Cover for the control electronics at the back of a desktop mill. x runs from the middle, y rearward from the frame's rear plate, z up from the floor.

A sheet tray, 406 mm wide with its underside at z 8, already carries the board. The tray's end walls close the sides behind y 42; they rise to z 46 at y 61 and to z 65 at y 42. Ahead of y 42 they stop at z 25.5, to make room for the plugs of two motors, which stand 6 mm from the tray's ends. The plugs' sockets reach in under the cover, up to z 62. Two tabs with M4 nuts face rearward at x ±175, z 21, their rear faces at y 62.5. The rear plate offers M4 threads at x ±150, z 79.

Sockets face the rear. Their plugs need these openings (centre x, z; width x height): (104, 24.1) 12 x 13; (87, 23.6) 14 x 13; (67, 22.6) 14 x 11; (5, 23.9) 41 x 14.

The board has no fan, so warm air must get out. Fresh air comes in through slots in the tray's floor, from y 24 to 44. Chips and dust fall from above. Stay below z 100, the table's height. 500 a year; it comes off for service.

One strip of 1.5 mm DC01 steel, 406 mm long and bent four times, covers top and rear. The tray's end walls and the motors beside them screen the ends, so the cover needs no corners to weld. It is laser-cut and powder coated.

From the rear plate it runs back at z 70, slopes down at 45 degrees to follow the tray's end walls, and drops as a flat rear wall at y 64. A flange 15 mm high lies against the rear plate and takes the two upper screws. A 20 mm lip at the bottom turns in under the tray and supports it.

All openings are in the rear wall, none on top, so chips that fall on the cover stay out. Some can still drop into the 6 mm gaps beside the motors and get in past their plugs, so the tray's ends must be cleaned out at each service. Fifteen slots of 20 x 4 mm at z 37, above the sockets, let warm air leave. Two screws at z 21 pull the wall against the tray's tabs. With four screws out, the cover lifts off rearward and the board stays in place.

The part in build123d (millimetres):

```python
"""Electronics cover."""

from math import sqrt
from build123d import *

CLEAR = {2: 2.4, 3: 3.4, 4: 4.5, 5: 5.5, 6: 6.6}
BOX_W = 406
BOX_D = 64
BOX_LOW = 6.5
BOX_Z = 70
BOX_SLOPE = 24
SHEET_T = 1.5
SHEET_R = 1.5
LID_FLANGE = 15
LID_RETURN = 20
LID_BOLT_Z = 79
BOX_BOLTS = (-150, 150)
TAB_BOLTS = (-175, 175)
TRAY_BOLT_Z = 21
TRAY_Z = BOX_LOW + SHEET_T
VENT_L, VENT_W, VENT_PITCH, VENTS, VENT_Z = 20, 4, 12, 15, 37
STANDOFF_L = 8
BOARD_T = 1.6
BOARD_Z = TRAY_Z + STANDOFF_L
SOCKETS = {"supply": (104, 6.5, 12, 13), "stop": (87, 6, 14, 13), "USB": (67, 5, 14, 11), "accessory": (5, 6.3, 41, 14)}  # x, height above the board, opening


def at(origin, z=(0, 0, 1), x=None):
    return Plane(origin, x_dir=x, z_dir=z).location


def nearest(sketch, *points):
    return [sketch.vertices().sort_by_distance((*p, 0))[0] for p in points]


def drilled(places, d, depth):
    """Holes along -Z of each place."""
    with Locations(*places):
        Cylinder(d / 2, depth, align=(Align.CENTER, Align.CENTER, Align.MAX), mode=Mode.SUBTRACT)


def band(points, width):
    """The outline of a strip of even width along a polyline."""
    line = [Vector(*p) for p in points]
    ways = [(b - a).normalized() for a, b in zip(line, line[1:])]
    mitres = [(a + b) / (1 + a.dot(b)) for a, b in zip(ways[:1] + ways, ways + ways[-1:])]
    left, right = ([(p.X - s * m.Y * width / 2, p.Y + s * m.X * width / 2) for p, m in zip(line, mitres)] for s in (1, -1))
    return right + left[::-1]


def bent_section(line):
    """The section of a sheet that is bent along this middle line."""
    outline = band(line, SHEET_T)
    with BuildSketch(mode=Mode.PRIVATE) as section:
        Polygon(*outline, align=None)
        for k in range(1, len(line) - 1):
            turn = (Vector(*line[k]) - Vector(*line[k - 1])).cross(Vector(*line[k + 1]) - Vector(*line[k])).Z
            outside, inside = (outline[k], outline[-1 - k]) if turn > 0 else (outline[-1 - k], outline[k])
            fillet(nearest(section, outside), SHEET_R + SHEET_T)
            fillet(nearest(section, inside), SHEET_R)
    return section.sketch


HALF_T = SHEET_T / 2
LID_MITRE = BOX_SLOPE - SHEET_T * (1 - sqrt(0.5))
LID_LINE = [(HALF_T, BOX_Z + LID_FLANGE), (HALF_T, BOX_Z - HALF_T), (BOX_D - HALF_T - LID_MITRE, BOX_Z - HALF_T), (BOX_D - HALF_T, BOX_Z - HALF_T - LID_MITRE), (BOX_D - HALF_T, BOX_LOW + HALF_T), (BOX_D - LID_RETURN, BOX_LOW + HALF_T)]
VENT_X = [(k - (VENTS - 1) / 2) * 2 * VENT_PITCH for k in range(VENTS)]


def tab_places(y):
    """Where the cover is screwed to the tray's two rear tabs."""
    return [at((x, y, TRAY_BOLT_Z), (0, 1, 0)) for x in TAB_BOLTS]


with BuildPart() as cover:
    with BuildSketch(Plane.YZ):
        add(bent_section(LID_LINE))
    extrude(amount=BOX_W / 2, both=True)
    with BuildSketch(Plane.XZ.offset(-BOX_D)):  # openings for the sockets and for air
        for x, z, width, height in SOCKETS.values():
            with Locations((x, BOARD_Z + BOARD_T + z)):
                RectangleRounded(width, height, 1)
        with Locations(*[(x, VENT_Z) for x in VENT_X]):
            SlotOverall(VENT_L, VENT_W)
    extrude(amount=SHEET_T, mode=Mode.SUBTRACT)
    drilled([at((x, SHEET_T, LID_BOLT_Z), (0, 1, 0)) for x in BOX_BOLTS], CLEAR[4], SHEET_T)
    drilled(tab_places(BOX_D), CLEAR[4], SHEET_T)

result = cover.part
```
